The wooden knob on a coffee mill's crank has to spin freely while the hand pushes it round, and must never come off. This part is the axle, fixed to the crank arm for good. The arm is a channel with a 1 mm web and a 4.2 mm hole; under the web there is 3.5 mm of depth, 9 mm wide. On the web lies a washer 0.5 mm thick with a 6.1 mm bore, and on that the knob. The knob has a 6.3 mm bore for its first 13 mm, then a recess 11 mm in diameter and 14 mm deep, open at the top. Wood swells in damp weather, so it needs some end play. The worst push is 34 N sideways, anywhere up to 27.5 mm above the arm. One per mill makes 30,000 a year.

I make the axle a shoulder rivet. Its 5.8 mm journal stands on the web through the washer, and a 4 mm tail passes through the arm and is set below it to a head 1.2 mm high, well within the channel's depth. Because the shoulder takes the riveting force, the knob is not clamped.

The journal is 14.1 mm long. Washer and wood take 13.5 mm of that, which leaves 0.6 mm for swelling. The 8.5 mm head retains the knob and disappears in its recess, out of the palm's way.

Pushed at the top of the knob, the tail sees at most 34 x 27.5 / 6.3 = about 150 MPa. That is within reach of soft 304 stainless, which rivets well and does not rust. Cold heading makes head, journal and tail from wire.

CAD program (CadQuery, mm):

```python
"""Knob spindle."""

import cadquery as cq

SHEET = 1
EDGE = 0.5
RIVET_PLAY, TAIL_H = 0.2, 1.2  # rivets and their set ends
KNOB_H = 27
KNOB_WASHER = (6.1, 12, 0.5)  # DIN 988
RECESS_DEPTH = 14
KNOB_FLOAT = 0.6
SPINDLE_D, SPINDLE_HOLE, SPINDLE_HEAD_D, SPINDLE_HEAD_H = 5.8, 4.2, 8.5, 1.8
JOURNAL_L = KNOB_WASHER[2] + KNOB_H - RECESS_DEPTH + KNOB_FLOAT

spindle = (
    cq.Workplane("XY")
    .circle(SPINDLE_D / 2)
    .extrude(JOURNAL_L)
    .faces(">Z")
    .workplane()
    .circle(SPINDLE_HEAD_D / 2)
    .extrude(SPINDLE_HEAD_H)
    .faces("<Z")
    .workplane()
    .circle((SPINDLE_HOLE - RIVET_PLAY) / 2)
    .extrude(SHEET)
    .faces("<Z")
    .workplane()
    .circle(SPINDLE_D / 2)
    .extrude(TAIL_H)
    .faces("<Z or >Z")
    .edges()
    .fillet(EDGE)
)

result = spindle
```
